Three hundred a year of these close the cable side of a robot's upper arm against dust and splashes, and people will touch them. Taking the elbow axis and the arm's mid-plane as datum, the arm's rim lies at 58 mm under a 0.4 mm gasket; its outline joins a 54 mm radius on the axis to a 48 mm radius centred 148 mm below and 23 mm behind, with a 480 mm bulge at the back and a 215 mm hollow in front, and it has M3 threads 38 mm behind and 30.5 above, 38 in front and 31 below, and 19.5 in front and 65.5 behind at 148 below. Underneath, a 40 mm square servo ends 65 mm from the mid-plane, centred 153 mm below the axis and 19 behind, and near the axis a moving cable loop reaches 76 mm.

The shape is domed in every direction and carries almost no load. A sand casting in A356 needs only a pattern, which suits 300 a year, and it takes the same coat as a cast arm.

The crown stands 92 mm from the mid-plane. With a 3.5 mm wall the inside lies at 88.5 mm, so the cable loop has 12.5 mm to spare when the joint twists it, and the servo's end is well clear. The edge rolls in over 34 mm. That leaves nothing sharp to touch, and the flank leans enough for the pattern to leave the sand.

Four bosses inside the rim meet the threads. Standing straight for 19 mm, their sides would tear the sand, so they have 2° of draft, which widens them by 0.7 mm a side where they meet the dome. Each screw head sits in a 7 mm wide recess, its floor 6 mm above the foot. The recess is open above for the driver, and runs out through the flank. The foot is milled flat for the gasket. The recesses are milled too, as they leave only 2.2 to 2.7 mm of boss toward the inside, which is too thin to cast, and the screw holes are drilled. The cover is then tumbled, and powder coated all but the foot.

CAD program (build123d, mm):

```python
"""Upper cable cover. The origin lies on the shoulder axis in the arm's mid-plane, so the elbow axis is at z = 260; -x is forward, +y toward the cable side, z up."""

import math
from bisect import bisect
from functools import cache
from types import SimpleNamespace as Sizes
from build123d import *

DRIVE, IDLE = -1, 1
SIDES = (DRIVE, IDLE)
SHOULDER_Z = 340
UPPER_LENGTH = 260
WALL = 4.5
COVER_WALL = 3.5
DRAFT = 1.2
BOSS_DRAFT = 2  # on the sides of a cover's screw bosses
GAP = 1.5  # between links that turn on each other
GASKET_SEATED = 0.4
BASE_H = 176
SEAM_Z = BASE_H + GAP
CHEEK_R = 58.5
CHEEK_WAIST_Z = 225
CHEEK_FLANK_R = 740
CHEEK = ((0, SHOULDER_Z, CHEEK_R), -CHEEK_FLANK_R, (0, 2 * CHEEK_WAIST_Z - SHOULDER_Z, CHEEK_R), -CHEEK_FLANK_R)
SHOULDER = Sizes(chain=CHEEK, fork=45.5, seat=44.5, seat_r=56, rim=63, lip=3.7, crotch=260, blend=14, draft=2.5, screws=((-53, SHOULDER_Z), (53, SHOULDER_Z)), low_screws=((-42, 185), (42, 185)))
SHOULDER_CROWN = ((SEAM_Z, 66.1, 83.5, 38), (200, 65.3, 83.5, 48), (230, 64.6, 84.5, 64), (270, 64.4, 88, 80), (310, 64.4, 93.5, 86), (SHOULDER_Z, 64.4, 95.5, 87))  # z, y at the edge, y at the crown, degrees of ellipse
UPPER_FOOT, UPPER_HEAD = (23, 112, 48), (0, UPPER_LENGTH, 54)
BANANA = (UPPER_FOOT, 480, UPPER_HEAD, -215)
UPPER = Sizes(chain=BANANA, fork=44.5, seat=42.5, seat_r=52.5, rim=58, lip=WALL, crown=92, roll=34, screws=((38, 290.5), (-38, 229), (-19.5, 112), (65.5, 112)), low_screws=())
CLEAR = {3: 3.4, 4: 4.5, 5: 5.5, 6: 6.6}
NOTCH_W, NOTCH_SEAT, LOW_SEAT = 7, 6, 4  # recesses for the cover screws
BAY_CORNER = 4.2


def rise(angle):
    return math.tan(math.radians(angle))


def polar(r, angle, centre=(0, 0)):
    return centre[0] + r * math.cos(math.radians(angle)), centre[1] + r * math.sin(math.radians(angle))


def across(y):
    """The plane at y on which a link's side view (x, z) is drawn."""
    return Plane.XZ.offset(-y)


def arcs(chain, inset=0):
    """A chain is circles (x, z, r), counter-clockwise, each followed by the radius of the arc that joins it to the next (negative: hollow). Gives centre, radius, start and end of every arc."""
    circles, rounds = chain[::2], []
    for (ax, az, ar), r, (bx, bz, br) in zip(circles, chain[1::2], circles[1:] + circles[:1]):
        a, b = Vector(ax, az), Vector(bx, bz)
        span, way = (b - a).length, (b - a).normalized()
        along = ((r - ar) ** 2 - (r - br) ** 2 + span ** 2) / (2 * span)
        aside = math.copysign(math.sqrt((r - ar) ** 2 - along ** 2), r)
        rounds += [(a, ar - inset), (a + way * along + Vector(-way.Y, way.X) * aside, r - inset)]
    meet = [c + (c - d) * (r / (s - r)) for (c, r), (d, s) in zip(rounds, rounds[1:] + rounds[:1])]
    return [(c, r, meet[k - 1], meet[k]) for k, (c, r) in enumerate(rounds)]


def outline(chain, inset=0):
    return Face(Wire([Edge.make_tangent_arc(a, Vector(0, 0, r).cross(a - c), b) for c, r, a, b in arcs(chain, inset)]))


def pillow(chain, link, side, wall=0):
    """A domed cover on the chain's outline, or with wall the room under it."""
    foot = link.rim + GASKET_SEATED
    steps = [polar(1, a) for a in (3, 14, 26, 38, 50, 62, 74, 83, 90)]
    (c0, s0), roll, high = steps[0], link.roll - wall, link.crown - wall - foot
    return Solid.make_loft([across(side * (foot + high * (s - s0) / (1 - s0))) * outline(chain, wall + roll * (1 - c / c0)).outer_wire() for c, s in steps])


def eased(rows, keys):
    """Rows between the given ones, by their first value, on curves that never overshoot."""
    steps = [b[0] - a[0] for a, b in zip(rows, rows[1:])]
    rates = [[(v - u) / h for u, v in zip(a, b)] for a, b, h in zip(rows, rows[1:], steps)]
    slopes = [rates[0], *([2 * p * q / (p + q) if p * q > 0 else 0 for p, q in zip(a, b)] for a, b in zip(rates, rates[1:])), rates[-1]]
    out = []
    for key in keys:
        k = min(max(bisect([r[0] for r in rows], key) - 1, 0), len(steps) - 1)
        t, h = (key - rows[k][0]) / steps[k], steps[k]
        out.append([(1 + 2 * t) * (1 - t) ** 2 * a + t * (1 - t) ** 2 * h * p + t * t * (3 - 2 * t) * b + t * t * (t - 1) * h * q for a, b, p, q in zip(rows[k], rows[k + 1], slopes[k], slopes[k + 1])])
    return out


def cheek_half_width(z):
    (head, r, _, turn), (flank, hollow, _, _) = arcs(CHEEK)[:2]
    return math.sqrt(r * r - (z - head.Y) ** 2) if z > turn.Y else -flank.X - math.sqrt(hollow ** 2 - (z - flank.Y) ** 2)


@cache
def shoulder_shell(wall=0):
    """The shoulder cover's body, or with wall the room under it: it leaves the dome flush and swells to a round head."""
    foot, low = SHOULDER.rim + GASKET_SEATED - bool(wall), SEAM_Z + 1.2 * wall
    levels = [low + (SHOULDER_Z - 22 - low) * k / 9 for k in range(10)] + [SHOULDER_Z - d for d in (13, 7, 3, 0)]
    sections = []
    for z, edge, crown, turn in eased([*SHOULDER_CROWN, (SHOULDER_Z + 30, *SHOULDER_CROWN[-1][1:])], levels):
        half, (c0, s0) = cheek_half_width(z) - wall, polar(1, turn)
        edge -= wall * c0 ** 3
        quarter = [(half * s / s0, edge + (crown - wall - edge) * (c - c0) / (1 - c0)) for c, s in (polar(1, turn * k / 8) for k in range(9))]
        flanks = [Edge.make_spline([Vector(way * x, y, z) for x, y in quarter], [Vector(way * half / s0, 0, 0), Vector(way * half * c0 / s0, (edge + wall - crown) * s0 / (1 - c0), 0)],
                                   parameters=[math.radians(turn) * k / 8 for k in range(9)], scale=False) for way in SIDES]
        sections.append(Wire([*flanks, *Wire.make_polygon([(-half, edge, z), (-half, foot, z), (half, foot, z), (half, edge, z)], close=False).edges()]))
    head = Face(Wire([flanks[0], *Wire.make_polygon([(-half, edge, z), (-half, foot, z), (0, foot, z), (0, crown - wall, z)], close=False).edges()]))
    return Solid.make_loft(sections).fuse(Solid.revolve(head, 180, Axis((0, 0, SHOULDER_Z), (0, 1, 0))), tol=1e-4)


def face_y(way, y, points=((0, 0),)):
    return [Plane((x, y, z), x_dir=(1, 0, 0), z_dir=(0, way, 0)).location for x, z, *_ in points]


def drilled(spots, d, depth, sink=0, reamed=False):
    """A through hole; sink: the diameter of its countersink."""
    mouth = [(sink / 2, 0), (d / 2, (d - sink) / 2)] if sink else [(d / 2, 0)]
    return Sizes(kind="ream" if reamed else "drill", spots=spots, d=d, depth=depth, sink=sink, profile=[*mouth, (d / 2, -depth), (0, -depth)])


def turned(*profile):
    """A solid of revolution about z from (radius, z) corners."""
    return Solid.revolve(Face(Wire.make_polygon([(r, 0, z) for r, z in profile])), 360, Axis.Z)


def machine(cuts):
    """Cuts a table of holes and seats into the part being built."""
    for cut in cuts.values():
        with Locations(*cut.spots):
            add(turned((0, 0), *cut.profile), mode=Mode.SUBTRACT)


def cover_screws(link):
    return [*link.screws, *link.low_screws]


def rim(link, inset=0):
    """The outline of a cover's foot."""
    with BuildSketch() as face:
        add(outline(link.chain, inset))
        if link is SHOULDER:
            split(bisect_by=Plane.ZX.offset(SEAM_Z + inset))
    return face.face()


def bay(link, inset, lean=0):
    """What lies inside a rim and its four screw bosses; lean: how far draft has drawn it in."""
    with BuildSketch() as face:
        add(rim(link, inset))
        with Locations(*link.screws):
            Circle(5.5, mode=Mode.SUBTRACT)
        for x, z in link.low_screws:
            with Locations((x + math.copysign(5, x), z - 5)):
                RectangleRounded(21, 21, 5.5, mode=Mode.SUBTRACT)
    return Face(face.face().outer_wire().offset_2d(-BAY_CORNER).offset_2d(BAY_CORNER - lean))


def cover_dome(link, side, wall=0):
    if link is not SHOULDER:
        return pillow(link.chain, link, side, wall)
    with BuildPart() as dome:
        add(shoulder_shell(wall))
        split(bisect_by=Plane((0, link.rim, SEAM_Z), z_dir=(0, -rise(DRAFT), 1)))
    return dome.part


def cover_room(link, side):
    """The hollow of a cover, less its four bosses, which widen toward the dome by their draft."""
    inside = Solid.make_loft([across(side * (link.rim + high)) * bay(link, COVER_WALL - 0.8, high * rise(BOSS_DRAFT)).outer_wire() for high in (0, 40)], ruled=True)
    return cover_dome(link, side, COVER_WALL) & inside


def notches(link):
    """The screws' recesses and the heights of their floors; those high on the flank run out through it."""
    found = []
    for x, z in cover_screws(link):
        cx, cz, _ = min(link.chain[::2], key=lambda c: math.hypot(x - c[0], z - c[1]))
        with BuildSketch() as notch:
            with Locations(Pos(x, z) * Rot(0, 0, math.degrees(math.atan2(z - cz, x - cx)))):
                Circle(NOTCH_W / 2)
                if (x, z) in link.screws:
                    SlotCenterPoint((4, 0), (8, 0), NOTCH_W)
        found.append((notch.face(), NOTCH_SEAT if (x, z) in link.screws else LOW_SEAT))
    return found


def cover_cuts(link, side):
    return {"screw holes": drilled(face_y(-side, side * (link.rim + GASKET_SEATED), cover_screws(link)), CLEAR[3], NOTCH_SEAT)}


link = UPPER
side = IDLE

with BuildPart() as part:
    add(cover_dome(link, side))
    add(cover_room(link, side), mode=Mode.SUBTRACT)
    for notch, seat in notches(link):
        extrude(across(side * (link.rim + GASKET_SEATED + seat)) * notch, amount=40, dir=(0, side, 0), mode=Mode.SUBTRACT)
    machine(cover_cuts(link, side))

result = part.part
```
